- Encloses the turbine of a vacuum pump, hangs the 5.5 kg pump from its chamber and holds the upper magnetic bearing.
- Heights in mm from the lower face.
- Base: Ø119.85 spigot, 5 high, with a 120 × 2 O-ring round its foot; eight M5 screws at radius 66, in pairs 10° apart, every 90°.
- Stator rings: Ø119.9, stacked up to 85 and pressed upwards with an estimated 1.2 kN.
- Rotor: blade tips at radius 56 up to 90; shaft, radius 18, up to 101.
- Magnet holder: on the axis, seated at 102, with Ø13 pilot and M12 × 0.75 thread. It pulls down with up to 68 N and must be concentric with the stator rings.
- Inlet at 122: ISO-F 100, 165 across, 12 thick, eight M8 bolts on 145, 102 centring ring. Gas needs the widest possible way in.
- Vacuum inside, air outside. 2,000 a year.

The magnet seat and the stack's bore together centre the rotor, so both are finished in one chucking. That makes this a turned part, with the inlet windows and bolt slots milled afterwards. Wrought 6061-T6 avoids the pores of a casting, which could leak.

A spider of three arms holds the magnets in the inlet. The arms are only 6 mm wide, to block little gas, but 15.5 mm deep. A third of 68 N at 49.5 mm, on about 240 mm³ of section modulus, gives 4.7 MPa. The hub's threaded hole stops 1.5 mm below its top, so no gas passes through it to the chamber.

The Ø120 bore ends in a ledge 3 mm wide, against which the stator rings are pressed. Below the flange the body narrows to a Ø116 neck, which makes room for the M8 bolts. Their slots are open to the rim, so that bolts can go in sideways. The four outside grooves leave nearly 6 mm of wall.

CAD program (CadQuery, mm):

```python
"""Housing."""

from math import asin, cos, degrees, radians, sin
import cadquery as cq

M5 = (5, 0.8)
M12_FINE = (12, 0.75)
HEIGHT, SEAM_Z, HOUSING_R = 195, 73, 71
FLANGE_R, FLANGE_T, RECESS_R, RECESS_DEPTH = 82.5, 12, 51, 4.5  # ISO 1609, ISO-F 100
BOLT_R, SLOT_W, SLOTS = 72.5, 9, 8  # ISO-F 100 bolt circle for M8; the holes are slots open to the rim
NECK_R, NECK_Z = 58, 169
SHOULDER = (68.5, 153, 55)
GROOVES, GROOVE_Z, GROOVE_PITCH, GROOVE_TAPER, ROOT_ROUND, CREST_ROUND = 4, 93, 11.5, 0.3, 3, 1.5
ARMS, ARM_AT, ARM_W, WINDOW_R, HUB_ROUND, WINDOW_ROUND = 3, 60, 6, 49.5, 55, 8
SCREEN_HOLE_R, SCREEN_HOLE_D, SCREEN_HOLE_DEPTH = 46, 2, 4
SPIDER_Z, BORE_R, NECK_WALL, LEAD_IN = 175, 60, 5, (0.4, 1)
SPIDER_TAP_L, SPIDER_HOLE_L = 12.5, 14  # blind hole under the spider's hub
SEAL_W = 2.6
SEAL_H = 1.5
SCREW_R = 66
PAIR_AT = -50
PAIR_HALF = 5
PAIRS = 4
SCREW_DEPTH = 12
STACK_Z = 104
GAP = 1
SHORT_STAGE = 7
TALL_STAGE = 11
SPACER_R = 57
INLET_DISC = dict(bore=16, shrink=0.04, hub=28, high=7, crown=0, root=28, tip=56, row=7, blades=18, angle=35, thick=0.8)
MIDDLE_DISC = dict(bore=12, shrink=0.025, hub=20, high=TALL_STAGE, crown=2.25, root=27, tip=56, row=5, blades=20, angle=30, thick=0.8)
LOWER_Z = [STACK_Z + k * SHORT_STAGE for k in range(2)]
UPPER_Z = [LOWER_Z[-1] + SHORT_STAGE + k * TALL_STAGE for k in range(4)]
LEDGE_Z = UPPER_Z[-1] + SHORT_STAGE
INLET_DISC_Z = UPPER_Z[-1] - GAP + TALL_STAGE - MIDDLE_DISC["row"]
INLET_DISC_TOP = INLET_DISC_Z + INLET_DISC["high"]
FIXED_MAGNET = (9.5, 6.5)
PILOT_L = 2


def polar(r, angle, z=0):
    return (r * cos(radians(angle)), r * sin(radians(angle)), z)


def above(level, profile):
    """A profile in the pump's heights, measured from a piece's own origin."""
    return [(r, z - level, *corner) for r, z, *corner in profile]


def outline(corners):
    """The face inside a list of corners."""
    points = [c[:2] for c in corners]
    sketch = cq.Sketch().polygon(points + points[:1])
    for x, y, size in (c for c in corners if len(c) == 3):
        sketch.reset().vertices(cq.selectors.NearestToPointSelector((x, y, 0)))
        if size > 0:
            sketch.fillet(size)
        else:
            sketch.chamfer(-size)
    return sketch.reset()


def turned(profile):
    return cq.Workplane("XZ").placeSketch(outline(profile)).revolve(360, (0, 0, 0), (0, 1, 0))


def bore(points, z, d, depth):
    return cq.Workplane("XY", origin=(0, 0, z)).pushPoints(points).circle(d / 2).extrude(depth)


HOUSING_SCREWS = [polar(SCREW_R, PAIR_AT + k * 360 / PAIRS + side * PAIR_HALF) for k in range(PAIRS) for side in (-1, 1)]
SCREEN_HOLES = [polar(SCREEN_HOLE_R, ARM_AT + k * 360 / ARMS) for k in range(ARMS)]


def housing_profile():
    ribs = []
    for k in range(GROOVES):
        r, z = HOUSING_R + (1 - k) * GROOVE_TAPER, GROOVE_Z + (k + 1) * GROOVE_PITCH
        ribs += [(r - GROOVE_PITCH / 2, z - GROOVE_PITCH / 2, ROOT_ROUND), (r, z, CREST_ROUND)]
    ribs[-1] = (r - 0.5, z - 0.5, CREST_ROUND)
    back, floor, pilot = HEIGHT - FLANGE_T, HEIGHT - RECESS_DEPTH, SPIDER_Z + PILOT_L + 0.5
    return above(SEAM_Z, [
        (HOUSING_R, SEAM_Z, -0.5), (HOUSING_R, GROOVE_Z, CREST_ROUND), *ribs, SHOULDER, (NECK_R, NECK_Z, 1), (NECK_R, back, 1),
        (FLANGE_R, back, -0.5), (FLANGE_R, HEIGHT, -0.5), (RECESS_R, HEIGHT, -0.3), (RECESS_R, floor),
        (0, floor), (0, pilot), (FIXED_MAGNET[1], pilot), (FIXED_MAGNET[1], SPIDER_Z),
        (RECESS_R, SPIDER_Z), (NECK_R - NECK_WALL, NECK_Z - 1), (SPACER_R, INLET_DISC_TOP + GAP), (SPACER_R, LEDGE_Z), (BORE_R, LEDGE_Z),
        (BORE_R, SEAM_Z + SEAL_H + LEAD_IN[1]), (BORE_R + LEAD_IN[0], SEAM_Z + SEAL_H), (BORE_R + SEAL_W, SEAM_Z + SEAL_H), (BORE_R + SEAL_W, SEAM_Z)])


def window_outline():
    """The inlet window that lies on +x, between two arms of the spider."""
    half = ARM_AT - degrees(asin(ARM_W / 2 / WINDOW_R))
    hub = (ARM_W / 2 / sin(radians(ARM_AT)), 0)
    low, high = polar(WINDOW_R, -half)[:2], polar(WINDOW_R, half)[:2]
    return (
        cq.Sketch()
        .segment(hub, low)
        .arc(low, (WINDOW_R, 0), high)
        .segment(high, hub)
        .assemble()
        .reset().vertices(">X").fillet(WINDOW_ROUND)
        .reset().vertices("<X").fillet(HUB_ROUND)
        .reset()
    )


top = HEIGHT - SEAM_Z
cut_depth = SPIDER_Z - HEIGHT
window = cq.Workplane("XY", origin=(0, 0, top)).placeSketch(window_outline()).extrude(cut_depth)

# The bolt slot that lies on +x, with its flared mouth.
mouth = FLANGE_R - 1.3 - SLOT_W / 2
slot = (
    cq.Workplane("XY", origin=(FLANGE_R, 0, top))
    .slot2D(2 * (FLANGE_R - BOLT_R) + SLOT_W, SLOT_W)
    .extrude(cut_depth)
    .union(
        cq.Workplane("XY", origin=(mouth, 0, top))
        .polyline([(0, 0), (24, -24), (24, 24)])
        .close()
        .extrude(cut_depth)
    )
)

housing = turned(housing_profile())
for k in range(ARMS):
    housing = housing.cut(window.rotate((0, 0, 0), (0, 0, 1), k * 360 / ARMS))
for k in range(SLOTS):
    housing = housing.cut(slot.rotate((0, 0, 0), (0, 0, 1), k * 360 / SLOTS))

result = (
    housing
    .cut(bore(SCREEN_HOLES, top - RECESS_DEPTH, SCREEN_HOLE_D, -SCREEN_HOLE_DEPTH))
    .cut(bore(HOUSING_SCREWS, 0, M5[0], SCREW_DEPTH))
    .cut(bore(HOUSING_SCREWS, 0, round(M5[0] - M5[1], 1), SCREW_DEPTH + 3 * M5[1]))
    .cut(bore([(0, 0)], SPIDER_Z - SEAM_Z, M12_FINE[0], SPIDER_TAP_L))
    .cut(bore([(0, 0)], SPIDER_Z - SEAM_Z, round(M12_FINE[0] - M12_FINE[1], 1), SPIDER_HOLE_L))
)
```
